Guides and seals a piston rod where it leaves the spring chamber of a pneumatic gripper. Datum: centre of the chamber's roof, Z out of the chamber.

- Housing: a 14 H7 hole through the roof, 4.5 mm long, opening into the jaw channel. Nothing may stand above Z 4.5.
- Rod: hard-chromed, 10.96 mm, sliding 8.9 mm.
- Spring: stands on the same roof, 17.9 mm inside diameter.
- Piston: its 14 mm boss comes up to Z −14.1.
- Side load from the rod: up to about 1,520 N when one finger meets the work first.
- Chamber at up to 7 bar; channel at no more than 0.5 bar. Greased, 10 million cycles.
- 1,500 a year.

The roof is too thin to guide the rod, so most of the bush hangs inside the spring. A 17 mm collar leaves 0.45 mm all round to the coils. At 7.5 mm long it stays 6.6 mm clear of the piston's boss. Chamber pressure pushes its shoulder against the roof, so air cannot drive the bush out.

Phosphor bronze runs well on chrome with grease. It is turned from bar with spigot, shoulder, bore and seal groove in one chucking, which keeps them concentric.

The 11 mm bore leaves 0.04 mm of play in the collar. The press fit closes the bore by up to about 0.02 mm within the spigot, so about 0.02 mm remains there and the rod still slides. The quad ring's groove sits low in the collar, with 1.45 mm of wall behind it, so 8.1 mm of unbroken bearing remains above. The side load gives 1,520 / (11 × 8.1) = 17 MPa. The spigot is 14.03 mm for a press fit and ends 0.1 mm below the channel floor. It goes in with retaining compound, which keeps the chamber's air from leaking round the bush.

The model, in OpenSCAD:

```openscad
// Rod bush.

$fn = 96;

TOP = 65.5;
FLOOR = TOP - 20;
LEAD_IN = 0.3;
ROD_D = 11;
SPRING_TOP = 41;
GLAND_DEEP = 1.55;
GLAND_W = 2.3;
BUSH_D = 14;
BUSH_PRESS = 0.03;
BUSH_TOP = FLOOR - SPRING_TOP - 0.1;
BUSH_COLLAR_D = 17;
BUSH_COLLAR_H = 7.5;
ROD_SEAL_Z = -5.2;
eps = 0.01;

// Half section of the bush, with a lead-in at both ends
module bush_profile() {
    rod_r = ROD_D / 2;
    bush_r = (BUSH_D + BUSH_PRESS) / 2;
    collar_r = BUSH_COLLAR_D / 2;

    polygon([
        [rod_r + LEAD_IN, -BUSH_COLLAR_H],
        [collar_r - LEAD_IN, -BUSH_COLLAR_H],
        [collar_r, -BUSH_COLLAR_H + LEAD_IN],
        [collar_r, 0],
        [bush_r, 0],
        [bush_r, BUSH_TOP - LEAD_IN],
        [bush_r - LEAD_IN, BUSH_TOP],
        [rod_r + LEAD_IN, BUSH_TOP],
        [rod_r, BUSH_TOP - LEAD_IN],
        [rod_r, -BUSH_COLLAR_H + LEAD_IN]
    ]);
}

// Half section of the rod seal's gland
module gland_profile() {
    translate([ROD_D / 2 - eps, ROD_SEAL_Z - GLAND_W / 2])
        square([GLAND_DEEP + eps, GLAND_W]);
}

rotate_extrude()
    difference() {
        bush_profile();
        gland_profile();
    }
```
